Behind the front of a robot's base sits its drive controller, which technicians slide out for repair. We need the cover for that opening. Datum: the middle of the front sheet's lower edge; y to the left, z up.

- The opening is 228 mm wide and runs from the lower edge up to z 71.
- M4 threads wait in the front sheet at y ±136, z 14 and 62.5.
- The deck begins at z 79.
- Two things must stay in reach with the cover on: a fuse cap, 30 wide and 38 high, centred at y 19, z 31, and a toggle lever in a 12 mm bush at y -15, z 31, which swings 13 degrees up and down.
- The front sheet may sit 2.5 mm off its true place relative to the controller.
- Indoor knocks and dust; 200 a year.

This is a flat plate, laser cut from 1.5 mm DC01 and coated. At 296 x 75 mm it reaches 34 mm past the opening at each side, where the screws are, and 4 mm above it. That leaves 4 mm below the deck.

The fuse cap gets a window of 35 x 43 mm, which is the cap plus the 2.5 mm by which the front sheet may be out, on every side. The lever gets a round hole of 22 mm. It leaves 5 mm around the bush, twice that error. A strip of 5.5 mm remains between the two openings.

Four 4.5 mm holes take the M4 screws, so the cover comes off without touching the fuses or the lever.

CAD program (CadQuery, mm):

```python
"""Front cover, drawn flat from the brief's datum: x is the brief's y, to the robot's left, y is its z, and z points forward."""

import cadquery as cq

SKIRT_T = 1.5
SKIRT_BOTTOM = 189
SKIRT_GAP = 2.5
SERVICE_COVER = (296, 75)
SERVICE_SCREWS = [(y, z) for y in (-136, 136) for z in (14, 62.5)]
BEAM_H = 30
BEAM_Z = 160
TRAY_T = 3
BOX_Z = BEAM_Z + BEAM_H + TRAY_T
FRONT_Z = 27
FUSES_Y = 19
FUSES_CAP = (30, 38, 8)
RELEASE_Y = -15
RELEASE_HOLE = 22
CLEAR = {3: 3.4, 4: 4.5, 5: 5.5, 6: 6.6, 8: 9}


level = BOX_Z + FRONT_Z - SKIRT_BOTTOM
window = (
    cq.Workplane("XY")
    .center(FUSES_Y, level)
    .rect(FUSES_CAP[0] + 2 * SKIRT_GAP, FUSES_CAP[1] + 2 * SKIRT_GAP)
    .extrude(SKIRT_T)
    .edges("|Z")
    .fillet(3)
)
cover = (
    cq.Workplane("XY")
    .box(*SERVICE_COVER, SKIRT_T, centered=(True, False, False))
    .edges("|Z")
    .fillet(3)
    .cut(window)
    .faces(">Z")
    .workplane(origin=(0, 0, SKIRT_T))
    .pushPoints([(RELEASE_Y, level)])
    .hole(RELEASE_HOLE)
    .faces(">Z")
    .workplane(origin=(0, 0, SKIRT_T))
    .pushPoints(SERVICE_SCREWS)
    .hole(CLEAR[4])
)

result = cover
```
